Coolant splash must not get into the terminal box of our pump motor, which is rated IP55. The part to design seals the joint between the box and its lid. Installers open it with a screwdriver.

All sizes are from the box's centre. The rim is 78 mm square outside, and its opening is 72 mm square. In each corner a screw boss fills the opening from 30.5 mm outward both ways, its inner corner rounded to 4 mm about the screw. The four M4 screws stand on a 69 mm square, and water can creep down past their heads.

The lid has a solid stop in each corner, covering everything beyond 34.5 mm both ways. The stops rest on the box and hold the rest of the lid 1.2 mm above the rim.

It sees oily water emulsion and a warm motor. 20,000 a year.

A flat ring of NBR does this job: the rubber stands oily coolant, and the ring can be cut from sheet on a steel-rule die. It is 1.5 mm thick in a 1.2 mm gap, so it is squeezed by 0.3 / 1.5 = 20%. The lid's stops set that squeeze, however hard the installer turns the screws.

For this the stops must reach the metal. The gasket's corners are cut away from 34.2 mm outward, which leaves 0.3 mm of play beside each stop.

The sealing line passes inside the screws, so water that comes down a screw stays outside the box. Along the sides the ring is 3 mm wide, like the rim. At the corners it follows the screw bosses and narrows to 4 - 2.15 = 1.85 mm beside the 4.3 mm screw holes. That is the narrowest place, and the sheet has to be cut cleanly there.

The model, in OpenSCAD:

```openscad
// Lid gasket.

$fn = 96;

BOX_W = 78;
BOX_R = 5;
BOX_WALL = 3;
LID_SCREWS = 69;
BOX_BOSS_R = 4;
LID_W = 83;
GASKET_T = 1.5;

module rounded_square(w, r) {
    offset(r = r) square(w - 2 * r, center = true);
}

// Children at the four corners of a square of the given pitch
module at_corners(pitch) {
    for (x = [-1, 1], y = [-1, 1])
        translate([x * pitch / 2, y * pitch / 2]) children();
}

// The opening of the terminal box, between its four screw bosses.
module box_mouth() {
    offset(r = 1.2) offset(delta = -1.2)
        difference() {
            square(BOX_W - 2 * BOX_WALL, center = true);
            at_corners(LID_SCREWS + 2 * BOX_BOSS_R)
                rounded_square(4 * BOX_BOSS_R, BOX_BOSS_R);
        }
}

// The corners beyond the lid screws, where the lid seats on the box
module gasket_stops(play) {
    at_corners(LID_W)
        square(LID_W - LID_SCREWS + 2 * play, center = true);
}

linear_extrude(GASKET_T)
    difference() {
        rounded_square(BOX_W, BOX_R);
        box_mouth();
        gasket_stops(0.3);
        at_corners(LID_SCREWS) circle(2.15);
    }
```
